This part shuts a vacuum body for good, once everything inside is fitted. The opening is 171 × 56 mm, between upright walls of 2 mm stainless sheet. Take the lower edges of the two long walls as datum; the end walls reach 0.7 mm lower, with rims that melt into the weld bead. The part sits level with the long walls' edges and is TIG welded from below, through its full thickness.

The walls are already welded by then, so the opening may have drawn in slightly. No liquid may enter after this step. The inlet's bore starts 5.1 mm above the datum and must stay open.

Outside pressure is 1 bar, and bakes reach 400 °C. At the end of the pump's life the seam is cut to renew the inside. Quantity: 300 a year.

A flat plate is enough. Taken as a strip resting on the two long walls, 2 mm sheet sees 0.75 × 0.1 × 56² / 2² = 59 MPa. 304L yields at 170 MPa cold and about 100 MPa at 400 °C. The 2 mm also matches the walls, so both edges melt alike, and it stays below the inlet's bore.

The plate is 170.6 × 55.7 mm. That leaves 0.2 mm at each end and 0.15 mm at each side, so it drops into an opening that welding has pulled in, yet the gap is narrow enough to fuse. It is laser cut, with no holes or folds to hold washing liquid, and is cleaned by itself before it goes in.

The part in build123d (millimetres):

```python
"""Floor."""

from build123d import *

LENGTH = 175
WALL = 2
CHANNEL_W = 60
FLOOR_END_PLAY, FLOOR_SIDE_PLAY = 0.4, 0.3  # the floor goes in last, between walls that are already welded
INSIDE_L = LENGTH - 2 * WALL
UP = (Align.CENTER, Align.CENTER, Align.MIN)
w = INSIDE_L - FLOOR_END_PLAY
h = CHANNEL_W - 2 * WALL - FLOOR_SIDE_PLAY
t = WALL
r = 0

with BuildPart() as piece:
    Box(w, h, t, align=UP)
    if r:
        fillet(piece.edges().filter_by(Axis.Z), r)

result = piece.part
```
